This pinion drives the output gear of a high-torque servo and turns on a fixed pin. Datum: top of the gear below it, z = 0.

- Pin: hardened, 2.985 mm across; it enters from below during assembly.
- Output gear: 33 teeth, module 0.5, shift −0.4, 11.5 mm away, z = 0.15 to 4.55. Reduction about 2.5; 3.5 N m at that gear.
- Driving wheel: z = 4.8 to 7.3, to be fixed to the pinion. The wheel's toothed hole is open to 7.1 mm, with a ground bore of 7.5 mm in its lowest millimetre, chamfered to 7.9 mm at the mouth.
- A bush face at z = 7.6 limits the height. The wheel's teeth may not rub on a neighbouring bush at the same level.
- Combined side load on the pin about 630 N; up to 510 rpm, greased.
- Yearly need: 1,500.

Thirteen teeth at module 0.5 give 2.54:1. The shift of +0.4 thickens their roots and matches the gear's −0.4, so the centres stay at 11.5 mm. The steel is 16MnCr5, turned, hobbed and case-hardened, with bore and seat ground last.

The root circle is 5.65 mm, so a 3.0 mm bore leaves 1.3 mm of wall. Over its 7.45 mm length the bore sees 630 / (3 x 7.45) = 28 MPa, which a greased steel journal takes at this speed.

At the wheel's end the same teeth are turned down to 6.9 mm and enter the toothed hole. A step of 7.51 mm behind them, ground on the tips, centres the wheel with a 0.01 mm press. The end of this step forms the shoulder, on the floor of the wheel's ground bore, 0.2 mm wide on each of the thirteen teeth, between 7.1 and 7.5 mm; the full tips, 7.9 mm across, only reach the rim of the bore's chamfer. The end stands 0.2 mm proud of the wheel and meets the bush first, which keeps the wheel's teeth off the neighbouring one.

The model, in FreeCAD:

```python
"""Third pinion, modelled upside down: z = 0 is its end in the wheel, 7.5 mm above the brief's datum."""

import math
import FreeCAD as App
import Part
from FreeCAD import Vector

PRESSURE_ANGLE, ROOT_ROUND = 20, 0.3
SHIFT = 0.4
PINION = dict(module=0.5, teeth=13, shift=SHIFT)
STUB_D = 6.9  # the pinion's turned-down end
SEAT_D = 7.5
SEAT_L = 1
PRESS = 0.01
END_PLAY = 0.05
LEAD_IN = 0.3
WHEEL_1_Z, PINION_1_L = 23.8, 2.95
WHEEL_3_Z, WHEEL_3_T, HUB_H = 31.55, 2.5, 0.2  # its pinion stands proud as a hub, which keeps its teeth off the rear bush
TRAIN_Z = WHEEL_3_Z + WHEEL_3_T + HUB_H
PINION_3_Z = WHEEL_1_Z + PINION_1_L + END_PLAY
EDGE = 0.2
PIN_D = 3


def polar(radius, angle):
    return Vector(radius * math.cos(math.radians(angle)), radius * math.sin(math.radians(angle)), 0)


def tip_diameter(module, teeth, shift):
    return module * (teeth + 2 + 2 * shift)


def tangent_arc(start, end, tangent):
    """An arc that leaves the start along the tangent, a unit vector."""
    chord = end - start
    bisector = tangent + chord * (1 / chord.Length)
    middle = start + bisector * (chord.Length / bisector.Length ** 2)
    return Part.Arc(start, middle, end).toShape()


def gear(module, teeth, shift, tip_d, length):
    """Involute teeth with rounded roots, the first one on +x."""
    alpha, pitch_r = math.radians(PRESSURE_ANGLE), module * teeth / 2
    base_r, tip_r = pitch_r * math.cos(alpha), tip_d / 2
    root_r = pitch_r - module * (1.25 - shift)
    thickness = module * (math.pi / 2 + 2 * shift * math.tan(alpha))

    def flank(r, side, wider=0):
        roll = math.acos(min(base_r / r, 1))
        half = thickness / (2 * pitch_r) + math.tan(alpha) - alpha - math.tan(roll) + roll + wider / r
        return polar(r, side * math.degrees(half))

    foot_r = max(base_r, root_r + ROOT_ROUND * module * 1.3)
    edges = [Part.Arc(flank(tip_r, 1), Vector(tip_r, 0, 0), flank(tip_r, -1)).toShape()]
    ends = []
    for side in (1, -1):
        face = Part.Arc(*[flank(r, side) for r in (tip_r, 0.55 * foot_r + 0.45 * tip_r, foot_r)]).toShape()
        end = flank(root_r - 0.01 * module, side, ROOT_ROUND * module)
        edges += [face, tangent_arc(flank(foot_r, side), end, face.tangentAt(face.LastParameter))]
        ends.append(end)
    edges.append(Part.LineSegment(*ends).toShape())

    outline = Part.Wire(Part.sortEdges(edges)[0])
    tooth = Part.Face(outline).extrude(Vector(0, 0, length))
    all_teeth = [tooth.rotated(Vector(0, 0, 0), Vector(0, 0, 1), i * 360 / teeth) for i in range(teeth)]
    return Part.makeCylinder(root_r, length).multiFuse(all_teeth).removeSplitter()


def half_section(*points):
    """A section through the axis, as (diameter, z), to be revolved."""
    # on -x, so that the seam falls in a gap between teeth
    corners = [Vector(-d / 2, 0, z) for d, z in points]
    return Part.Face(Part.makePolygon(corners + corners[:1]))


length = TRAIN_Z - PINION_3_Z
stub_l = WHEEL_3_T + HUB_H - SEAT_L
tip_d = tip_diameter(**PINION)

# The pinion as turned, from the end that enters its wheel
section = half_section(
    (0, 0),
    (STUB_D - 2 * EDGE, 0),
    (STUB_D, EDGE),
    (STUB_D, stub_l),
    (SEAT_D + PRESS, stub_l),
    (SEAT_D + PRESS, stub_l + SEAT_L),
    (tip_d, stub_l + SEAT_L),
    (tip_d, length),
    (0, length),
)
blank = section.revolve(Vector(0, 0, 0), Vector(0, 0, 1), 360)
part = blank.common(gear(**PINION, tip_d=tip_d + PRESS, length=length))

bore = Part.makeCylinder(PIN_D / 2, length)
lead_in = Part.makeCone(PIN_D / 2 - LEAD_IN, PIN_D / 2 + LEAD_IN, 2 * LEAD_IN, Vector(0, 0, length - 2 * LEAD_IN))

result = part.cut(bore).cut(lead_in).removeSplitter()
Part.show(result)
```
